A robot hears ultrasonic beacons with a small microphone head on a flexible stalk. One part joins head and stalk and leads the cable through. Heights are in mm from the stalk's tip, along its axis.

- Stalk: 5.5 outside diameter, 2.8 bore, plain end.
- The head's underside lies at +15.5. It is a 13 mm square with 2.2 mm taken off each corner, and has a central spigot 6.5 in diameter and 3 long.
- A cable of 1.6 mm runs up the middle, and the bore is potted after wiring.
- The head weighs about 3 g. The stalk is knocked and bent by hand, so the joint must hold it firmly in line.
- The part is in plain view and should run smoothly from stalk to head.
- 300 are needed a year, for dry rooms.

Holding a bendable stalk in line takes length, so the socket grips its last 20 mm. The bore is 5.7 mm, which leaves 0.1 mm all round for glue. Around it the sleeve has a wall of 0.85 mm, thinning to 0.55 mm at the lip, so that it stays slim beside the stalk.

Above the socket a 3.5 mm way passes the cable and takes the potting. A 6.7 mm recess, 3.5 mm deep, centres the head's spigot and leaves 0.5 mm below it.

Outside, the neck widens from 7.4 mm to a cone, which four flats cut to the head's 13 mm square, so that they run on into the head's sides. The corners run on too: the cone ends at 15.6 mm diameter, so that the head's outline cuts it all round. With an end of 14.6 mm, the head's corners would stand out 0.3 to 0.5 mm beyond it as a visible ledge. Two small beads ring the neck.

Walls this thin and a visible surface suit resin printing. The wide end is printed first: it gives a firm footing, and the outside mostly narrows as it grows.

The model, in CadQuery:

```python
"""Microphone neck. z = 0 is the sleeve's lip, 20 below the stalk's tip; the head sits on the upper end."""

import cadquery as cq

STALK_D = 5.5
WIRE_WAY = 3.5
NECK_HIGH = 35.5
NECK_SOCKET = 20
HEAD_FOOT = 13
HEAD_WIDE = 14
HEAD_CORNER = 2.2


def octagon(across):
    """The microphone head's section: a square with its corners taken off."""
    return cq.Sketch().rect(across, across).vertices().chamfer(HEAD_CORNER).reset()


sleeve, throat, bead = 14, 24, 0.7
neck = (
    cq.Workplane("XZ")
    .polyline([
        (0, 0), (3.4, 0), (3.7, 0.5), (3.7, sleeve), (4.6, sleeve + 4), (4.8, throat - 1), (5.2, throat),
        (HEAD_WIDE / 2 + 0.8, NECK_HIGH), (0, NECK_HIGH),  # the wide end takes in the head's corners
    ])
    .close()
    .revolve(360, (0, 0, 0), (0, 1, 0))
)
beads = (
    cq.Workplane("XZ")
    .pushPoints([(4.4, sleeve + 5), (4.8, throat + 0.5)])
    .circle(bead)
    .revolve(360, (0, 0, 0), (0, 1, 0))
)
neck = (
    neck.union(beads)
    .intersect(cq.Workplane("XY").placeSketch(octagon(HEAD_FOOT)).extrude(NECK_HIGH))
    .cut(cq.Workplane("XY").circle(STALK_D / 2 + 0.1).extrude(NECK_SOCKET))
    .cut(cq.Workplane("XY").circle(WIRE_WAY / 2).extrude(NECK_HIGH))
    .cut(cq.Workplane("XY", origin=(0, 0, NECK_HIGH)).circle(3.35).extrude(-3.5))
)

result = neck
```
